A light bench centrifuge would wander under its rotor's unbalance, so it needs at least 350 g low down. Sizes in mm from the spin axis (x to the rear) and the bench.

- It will be enclosed in a soft rubbery foot that must grip it for good. The foot needs 3 of height below and about 4 round the edge.
- The housing's mouth reaches 87.5 to the front, 58.5 to the rear and 61 to each side; its front is half an ellipse, its rear corners fuller.
- Four 3.5 screws come up from below at (-47, ±29) and (41, ±36) into plastic bosses that stand on it. Their heads, 6.7 across, bear on its underside.
- The motor's terminals hang down to height 11.
- Damp wiping, now and then a spill.
- 30,000 a year.

Mass in a low, wide space means a flat steel plate. At 136 x 112 mm with rounded corners it covers about 12,550 mm². With 4 mm of thickness that gives 12,550 x 4 x 7.85 / 1,000 = 394 g.

The outline follows the housing: narrow in front with 44 mm corners, a wide bend of 75 mm radius at each side, and 39 mm corners at the rear, where the edge lies at 53.5. That leaves the foot at least 3.5 mm to the housing's mouth all round. Front corners of 28 mm radius would leave it only 2 mm there, and a rear edge 1 mm further out less than 3 mm at the rear corners.

Five 6 mm holes let the foot's rubber flow through and lock itself to the plate. Four 4.5 mm holes take the screws with 0.5 mm of play all round.

All holes are wider than the plate is thick, which spares the punches. Outside the rear screw holes 4.1 mm of steel is left, also more than the thickness, so that the edge hardly bulges there. Piercing and blanking suit a flat part at this volume. Tumbling takes off the burrs, and zinc plating guards mild steel against damp.

CAD program (OpenSCAD, mm):

```openscad
// Ballast.

$fn = 96;

BALLAST_Z = 3.2;
BALLAST_T = 4;
BALLAST_HALF = [[-82.5, 24, 44], [-34, 56, 75], [53.5, 56, 39]];  // corners and their radii; the foot keeps 3.5 or more round them
BALLAST_CORNERS = concat(
    BALLAST_HALF,
    [for (i = [len(BALLAST_HALF) - 1 : -1 : 0])
        [BALLAST_HALF[i][0], -BALLAST_HALF[i][1], BALLAST_HALF[i][2]]]
);
KEY_HOLES = concat([[-20, 0]], [for (x = [-34, 24], y = [-22, 22]) [x, y]]);
KEY_D = 6;
CASE_SCREWS = [for (p = [[-47, 29], [41, 36]], side = [-1, 1]) [p[0], side * p[1]]];
CASE_SCREW_D = 3.5;
ARC_STEPS = 24;  // facets per rounded corner

function xy(c) = [c[0], c[1]];
function unit(v) = v / norm(v);

// Arc of radius r that rounds corner c between its neighbours, clockwise
function corner_arc(before, c, after, r) =
    let (
        u = unit(before - c),
        v = unit(after - c),
        half = acos(u * v) / 2,
        inward = unit(u + v),
        centre = c + inward * r / sin(half),
        middle = atan2(-inward[1], -inward[0])
    )
    [for (i = [0 : ARC_STEPS])
        let (a = middle + (90 - half) * (1 - 2 * i / ARC_STEPS))
        centre + r * [cos(a), sin(a)]];

module ballast_outline() {
    n = len(BALLAST_CORNERS);
    polygon([
        for (i = [0 : n - 1])
            each corner_arc(
                xy(BALLAST_CORNERS[(i + n - 1) % n]),
                xy(BALLAST_CORNERS[i]),
                xy(BALLAST_CORNERS[(i + 1) % n]),
                BALLAST_CORNERS[i][2]
            )
    ]);
}

module ballast() {
    translate([0, 0, BALLAST_Z])
        linear_extrude(height = BALLAST_T)
            difference() {
                ballast_outline();
                for (p = KEY_HOLES)
                    translate(p) circle(d = KEY_D);
                for (p = CASE_SCREWS)
                    translate(p) circle(r = CASE_SCREW_D / 2 + 0.5);
            }
}

ballast();
```
